- Covers the service opening in the back of a steel column, in front of its electrical panel.
- Opening: 136 mm wide, from 542 to 1,558 mm above the floor.
- The column's back is 2 mm sheet, flat over 180 mm and rounded beyond.
- Screw heads of 9.5 mm stand on that face at 506 and 1,594 mm.
- Mains voltage behind: it opens only with a tool, and is earthed.
- Opened a few times a year by a technician.
- 60 a year.

Opened so seldom, this needs no hinge or lock. It's a flat plate held by screws, which also meets the demand for a tool. It is laser-cut from 2 mm DC01 sheet and powder-coated like the column.

The plate is 176 mm wide and 1,056 high, which laps the opening by 20 mm all round. More width wouldn't lie flat, because the column's back starts to curve at 180 mm. In height it ends at 522 and 1,578 mm, clear of the neighbouring screw heads.

Eight M5 screws stand in two rows, 10 mm in from the long edges and so in the middle of the lap. They are 332 mm apart, close enough to hold a thin sheet down along its length. A serrated washer under one of them cuts through the paint and earths the door. The corners have a 12 mm radius.

CAD program (build123d, mm):

```python
"""Panel door."""

import math
from build123d import *

X, Y, Z = Vector(1, 0, 0), Vector(0, 1, 0), Vector(0, 0, 1)
SIDES = (-1, 1)
HIGH = (Align.CENTER, Align.CENTER, Align.MAX)
CLEARANCE = {3: 3.4, 4: 4.5, 5: 5.5, 6: 6.6, 8: 9, 10: 11, 12: 13.5, 16: 17.5}
COVER_T = 2
DOORS, DOOR_HALF, DOOR_LAP = {"Winch": (200, 490, 2), "Panel": (522, 1578, 4), "Rope": (1610, 2120, 2)}, 88, 20  # in the column's back: from, to, rows of screws


def at(origin=(0, 0, 0), z=Z, x=None):
    """A place whose Z, and X if given, point these ways."""
    z = Vector(z).normalized()
    x = Vector(x) if x is not None else Y if abs(z.X) > 0.9 else X
    return Location(Plane(Vector(origin), x_dir=x - z * x.dot(z), z_dir=z))


def point(frame, *p):
    return (frame * Pos(*p)).position


def way(frame, v):
    return point(frame, *v) - frame.position


def outline(*corners):
    """A face through corners (x, y) or (x, y, radius)."""
    points, edges, ends = [Vector(c[0], c[1]) for c in corners], [], []
    for k, corner in enumerate(corners):
        p, r = points[k], corner[2] if len(corner) > 2 else 0
        a, b = (points[k - 1] - p).normalized(), (points[(k + 1) % len(points)] - p).normalized()
        half = math.radians(a.get_angle(b) / 2)
        ends.append((p + a * (r / math.tan(half)), p + b * (r / math.tan(half))))
        if r:
            edges.append(Edge.make_three_point_arc(ends[k][0], p + (a + b).normalized() * (r / math.sin(half) - r), ends[k][1]))
    edges += [Edge.make_line(ends[k - 1][1], ends[k][0]) for k in range(len(ends)) if (ends[k - 1][1] - ends[k][0]).length > 1e-6]
    face = Face(Wire(edges))
    return face if face.normal_at().Z > 0 else -face


def oblong(x0, x1, y0, y1, r=0):
    return outline((x0, y0, r), (x1, y0, r), (x1, y1, r), (x0, y1, r))


def prism(face, z0, z1, mode=Mode.ADD, frame=Location()):
    extrude(face.moved(frame * Pos(0, 0, z0)), amount=z1 - z0, dir=way(frame, Z), mode=mode)


def drill(d, spots, side=Z, depth=None):
    """Holes from the face that looks toward 'side'; without a depth they go right through."""
    with Locations(*[at(p, side) for p in spots]):
        Cylinder(d / 2, depth or 6000, align=HIGH if depth else Align.CENTER, mode=Mode.SUBTRACT)


def door_screws(name):
    low, high, rows = DOORS[name]
    return [(s * (DOOR_HALF - DOOR_LAP / 2), round(low + 30 + k * (high - low - 60) / (rows - 1))) for s in SIDES for k in range(rows)]


def door(name):
    """X runs across the column's back, and Y up."""
    prism(oblong(-DOOR_HALF, DOOR_HALF, *DOORS[name][:2], 12), 0, COVER_T)
    drill(CLEARANCE[5], door_screws(name))


with BuildPart() as sheet:
    door("Panel")

result = sheet.part
```
